We need the foot of a robot arm, 800 a year. It carries the first joint and lets in the supply cable. Heights are from the stand's face, angles from +x.

- Stand: four M8 x 50 bolts on a 136 mm circle at 45°, 135°, 225° and 315°, 25 mm of each in the stand; 6 mm pins on that circle at 0° and 180°, 9 mm high.
- Joint: a fixed spigot, 99.93 mm across, tip at 96. Below 100 it is 98.4 across, with a 1.5 mm O-ring at 98.1 on a 96 mm root. Sixteen radial M5 x 12 screws enter it at 104.9, from 11.25°. A 4 mm dowel locates it at radius 44.5, 7.5°.
- The joint's housing, 118 across, turns above 110.
- A rubber band covers the screws from 100 to 109.5. It is made for a 113 mm neck and is 117.2 mm across.
- Cable connector: M16 x 1.5, 20 mm collar, at 90°, 15 high.
- Underneath: a 1.5 mm plate, a 1.8 mm foam gasket and eight M3 screws; inside, an M3 earth screw.

A hard stop brings 360 N m. IP67.

The body is round, so it is turned from 6061-T6 billet; pockets and underside are milled, then it is anodised. The oxide insulates, so the earth screw's thread and an 8 mm circle round it, on the inner face 88 up, are masked and stay bare for the earth lug.

The foot is 150 mm across because 13 mm bolt heads on a 136 mm circle reach 149. Open pockets put the heads on floors 25 mm up. In a 360 N m stop each bolt sees at most 2 × 360 / (4 × 0.068) = 2.6 kN. A cone narrows the body to the joint's 118 mm.

The neck on top has a 100 mm bore and is slit between the screws into 16 jaws, which close on the spigot. The slits end 1 mm above the shoulder, so the O-ring's 98.5 mm seat below stays whole. Flat seats take the screw heads.

Underneath, a 4.5 mm recess keeps plate and screw heads off the stand. Material stays round bolts and pins, where the foot must bear. A further 1.2 mm step squeezes the gasket.

CAD program (FreeCAD, mm):

```python
"""Base."""

import math
import FreeCAD as App
import Part
from FreeCAD import Vector

PITCH = {2: 0.4, 2.5: 0.45, 3: 0.5, 4: 0.7, 5: 0.8, 6: 1, 8: 1, 16: 1.5}  # M8 and M16 are fine threads, for connectors
TAP_DRILL = {2: 1.6, 2.5: 2.05, 3: 2.5, 4: 3.3, 5: 4.2, 6: 5, 8: 7, 16: 14.5}
CLEARANCE = {2.5: 2.9, 3: 3.4, 4: 4.5, 5: 5.5, 8: 9}
BUTTON_HEADS = {2.5: (4.7, 1.4, 1.5), 3: (5.7, 1.65, 2), 4: (7.6, 2.2, 2.5), 5: (9.5, 2.75, 3)}  # ISO 7380: diameter, height, key
LEAD = 0.5  # lead-in chamfer
RUN_GAP = 0.5  # between parts that turn against each other
LEDGE = 4  # the spigot stops this far under the face
SEAL_STEP, SEAL_TOP, SEAL_LEAD_ANGLE = 0.75, -0.4, 20  # a cone leads from the bore down into the O-ring's seat
SEAL_LEAD = SEAL_STEP / math.tan(math.radians(SEAL_LEAD_ANGLE))
DOWEL_LENGTH, DOWEL_PROUD = 8, 4
SLIT, SLIT_FLOOR = 2.4, 1  # the slits end over the O-ring's seat
SEAT_CORNER = 2.5  # of the milled seats for the screw heads


class LargeSeam:
    outside, width = 118, 10
    neck, bore, opening = 113, 100, 80
    screws, head_seat = 16, 53.5  # radial for a straight driver
    screw, screw_z = 5, 4.9
    dowel, dowel_r, dowel_angle = 4, 44.5, 7.5


class Large:
    r = 59


FOOT_D, FOOT_HEIGHT, CONE_TOP, BASE_HEIGHT, FOOT_BLEND = 150, 40, 85, 100, 20
BOLT_CIRCLE, BOLT_ANGLES, BOLT_SEAT, BOLT_POCKET_R, BOLT_POCKET_FLARE = 136, (45, 135, 225, 315), 25, 7.5, 22
FOOT_PIN, FOOT_PIN_DEPTH, FOOT_PIN_LOBE, FOOT_PIN_ANGLES = 6, 10, 6, (0, 180)  # H7, for the stand's round and diamond pins
BASE_BORE, BASE_ROOF, EARTH_R, EARTH_ANGLE = 110, 88, 45, 90
REBATE_D = 116.4
REBATE = 1.2
RECESS_R = 71
RECESS_DEPTH = 4.5
RECESS_LOBE = 9
RECESS_CORNER = 3.5
PLATE_SCREW_R, PLATE_THREAD, PLATE_SCREW_ANGLES = 65, 6, [a + side * 25 for a in BOLT_ANGLES for side in (-1, 1)]
INLET_Z, INLET_ANGLE, INLET_THREAD, INLET_FACE, INLET_SPOT = 15, 90, 16, 74, 21


def polar(r, angle, z=0.0):
    return Vector(r * math.cos(math.radians(angle)), r * math.sin(math.radians(angle)), z)


def spaced(count, start=0.0):
    return [start + 360 * k / count for k in range(count)]


def facing_up(r, angles, z):
    return [App.Placement(polar(r, a, z), App.Rotation(Vector(0, 0, 1), a)) for a in angles]


def facing_down(r, angles, z):
    turn = App.Placement(Vector(0, 0, 0), App.Rotation(Vector(1, 0, 0), 180))
    return [place * turn for place in facing_up(r, angles, z)]


def facing_out(r, angles, z):
    turn = App.Placement(Vector(0, 0, 0), App.Rotation(Vector(0, 1, 0), 90))
    return [place * turn for place in facing_up(r, angles, z)]


def copies(shape, places):
    return [shape.transformed(place.toMatrix()) for place in places]


def section(*corners):
    """A closed outline through (radius, z); a third number is that corner's chamfer or, if negative, its radius."""
    points = [Vector(c[0], 0, c[1]) for c in corners]
    count = len(points)
    turns = []
    for k, corner in enumerate(corners):
        p = points[k]
        size = corner[2] if len(corner) > 2 else 0
        back = (points[k - 1] - p).normalize()
        on = (points[(k + 1) % count] - p).normalize()
        half = back.getAngle(on) / 2
        reach = size if size >= 0 else -size / math.tan(half)
        middle = None
        if size < 0:
            middle = p + (back + on).normalize() * (-size * (1 / math.sin(half) - 1))
        turns.append((size, p + back * reach, middle, p + on * reach))
    edges = []
    for k, (size, start, middle, end) in enumerate(turns):
        if size < 0:
            edges.append(Part.Arc(start, middle, end).toShape())
        elif size > 0:
            edges.append(Part.LineSegment(start, end).toShape())
        edges.append(Part.LineSegment(end, turns[(k + 1) % count][1]).toShape())
    return Part.Face(Part.Wire(edges))


def revolved(face):
    return face.revolve(Vector(0, 0, 0), Vector(0, 0, 1), 360)


def holes(places, d, depth, above=0.0):
    return copies(Part.makeCylinder(d / 2, depth + above, Vector(0, 0, -depth)), places)


def open_slot(centre, radius, flare, length):
    """A round-ended pocket that widens toward +x."""
    touch = Vector(centre, 0, 0) + polar(radius, 90 + flare)
    mouth = touch + polar(length, flare)
    low_touch, low_mouth = Vector(touch.x, -touch.y, 0), Vector(mouth.x, -mouth.y, 0)
    return Part.Face(Part.Wire([
        Part.Arc(touch, Vector(centre - radius, 0, 0), low_touch).toShape(),
        Part.LineSegment(low_touch, low_mouth).toShape(),
        Part.LineSegment(low_mouth, mouth).toShape(),
        Part.LineSegment(mouth, touch).toShape(),
    ]))


def neck_height(seam):
    return seam.width - RUN_GAP


def head_seat_pocket(seam):
    width = BUTTON_HEADS[seam.screw][0] + 2 * SEAT_CORNER
    box = Part.makeBox(8, width, neck_height(seam), Vector(seam.head_seat, -width / 2, 0))
    return box.makeFillet(SEAT_CORNER, [e for e in box.Edges if e.BoundBox.ZLength > 1])


def seam_screw_angles(seam):
    return spaced(seam.screws, 180 / seam.screws)


def seal_r(seam):
    return seam.bore / 2 - SEAL_STEP


def add_socket(body, seam, z):
    """Neck, stepped bore, screw seats and holes, slits and dowel hole on the face at height z."""
    top, r, seal = neck_height(seam), seam.bore / 2, seal_r(seam)
    body = body.fuse(Part.makeCylinder(seam.neck / 2, top, Vector(0, 0, z))).removeSplitter()
    bore = revolved(section((0, z - LEDGE), (seal, z - LEDGE), (seal, z + SEAL_TOP), (r, z + SEAL_TOP + SEAL_LEAD),
                            (r, z + top - LEAD), (r + LEAD, z + top), (0, z + top)))
    body = body.cut(bore)
    body = body.cut(copies(head_seat_pocket(seam), facing_up(0, seam_screw_angles(seam), z)))
    body = body.cut(holes(facing_out(seam.head_seat, seam_screw_angles(seam), z + seam.screw_z),
                          CLEARANCE[seam.screw], seam.head_seat - r + 1))
    slit = Part.makeBox(seam.outside / 2 - seal, SLIT, top, Vector(0, -SLIT / 2, 0))
    body = body.cut(copies(slit, facing_up(seal, spaced(seam.screws), z + SLIT_FLOOR)))
    body = body.cut(holes(facing_up(seam.dowel_r, [seam.dowel_angle], z - LEDGE), seam.dowel - 0.02, DOWEL_LENGTH - DOWEL_PROUD))
    return body.removeSplitter()


LOBES = ((BOLT_ANGLES, RECESS_LOBE), (FOOT_PIN_ANGLES, FOOT_PIN_LOBE))


def bottom_outline():
    """A circle with a bay around each bolt and pin, its corners rounded."""
    lobe_r, corner_r = BOLT_CIRCLE / 2, RECESS_R - RECESS_CORNER
    lobes = []
    for angle, r in sorted((a, r) for angles, r in LOBES for a in angles):
        cosine = (lobe_r ** 2 + corner_r ** 2 - (r + RECESS_CORNER) ** 2) / (2 * lobe_r * corner_r)
        lobes.append((angle, r, math.degrees(math.acos(cosine))))
    edges = []
    for k, (angle, r, turn) in enumerate(lobes):
        centre = polar(lobe_r, angle)
        corners = []
        for side in (-1, 1):
            corner = polar(corner_r, angle + side * turn)
            outward = polar(1, angle + side * turn)
            inward = (centre - corner).normalize()
            middle = corner + (outward + inward).normalize() * RECESS_CORNER
            corners.append((polar(RECESS_R, angle + side * turn), middle, corner + inward * RECESS_CORNER))
        (rim_in, middle_in, touch_in), (rim_out, middle_out, touch_out) = corners
        next_angle, _, next_turn = lobes[(k + 1) % len(lobes)]
        if next_angle < angle:
            next_angle += 360
        start, end = angle + turn, next_angle - next_turn
        edges += [
            Part.Arc(rim_in, middle_in, touch_in).toShape(),
            Part.Arc(touch_in, polar(lobe_r - r, angle), touch_out).toShape(),
            Part.Arc(touch_out, middle_out, rim_out).toShape(),
            Part.Arc(rim_out, polar(RECESS_R, (start + end) / 2), polar(RECESS_R, end)).toShape(),
        ]
    return Part.Face(Part.Wire(edges))


def bolt_pocket():
    return open_slot(BOLT_CIRCLE / 2, BOLT_POCKET_R, BOLT_POCKET_FLARE, 14)


def make_base():
    seam = LargeSeam
    base = revolved(section((BASE_BORE / 2, 0), (FOOT_D / 2, 0, LEAD), (FOOT_D / 2, FOOT_HEIGHT, -FOOT_BLEND), (Large.r, CONE_TOP, -5), (Large.r, BASE_HEIGHT, LEAD), (seam.opening / 2, BASE_HEIGHT),
                            (seam.opening / 2, BASE_ROOF), (Large.r - 7, BASE_ROOF, -2), (Large.r - 7, CONE_TOP - 5), (BASE_BORE / 2, CONE_TOP - 20)))
    base = add_socket(base, seam, BASE_HEIGHT)
    pocket = bolt_pocket().extrude(Vector(0, 0, CONE_TOP - BOLT_SEAT))
    base = base.cut(copies(pocket, facing_up(0, BOLT_ANGLES, BOLT_SEAT)))
    base = base.cut(holes(facing_up(BOLT_CIRCLE / 2, BOLT_ANGLES, BOLT_SEAT), CLEARANCE[8], BOLT_SEAT))
    base = base.cut(holes(facing_down(BOLT_CIRCLE / 2, FOOT_PIN_ANGLES, 0), FOOT_PIN, FOOT_PIN_DEPTH))
    base = base.cut(bottom_outline().extrude(Vector(0, 0, RECESS_DEPTH)))
    base = base.cut(Part.makeCylinder(REBATE_D / 2, RECESS_DEPTH + REBATE))
    plate_screws = facing_down(PLATE_SCREW_R, PLATE_SCREW_ANGLES, RECESS_DEPTH)
    base = base.cut(holes(plate_screws, 3, PLATE_THREAD))
    base = base.cut(holes(plate_screws, TAP_DRILL[3], PLATE_THREAD + 2 * PITCH[3]))
    base = base.cut(holes(facing_down(EARTH_R, [EARTH_ANGLE], BASE_ROOF), 3, BASE_HEIGHT - LEDGE - BASE_ROOF))
    inlet = facing_out(INLET_FACE, [INLET_ANGLE], INLET_Z)
    base = base.cut(holes(inlet, INLET_SPOT, 0, above=2))
    base = base.cut(holes(inlet, INLET_THREAD, INLET_FACE - BASE_BORE / 2 + 2))
    return base.removeSplitter()


result = make_base()
Part.show(result)
```
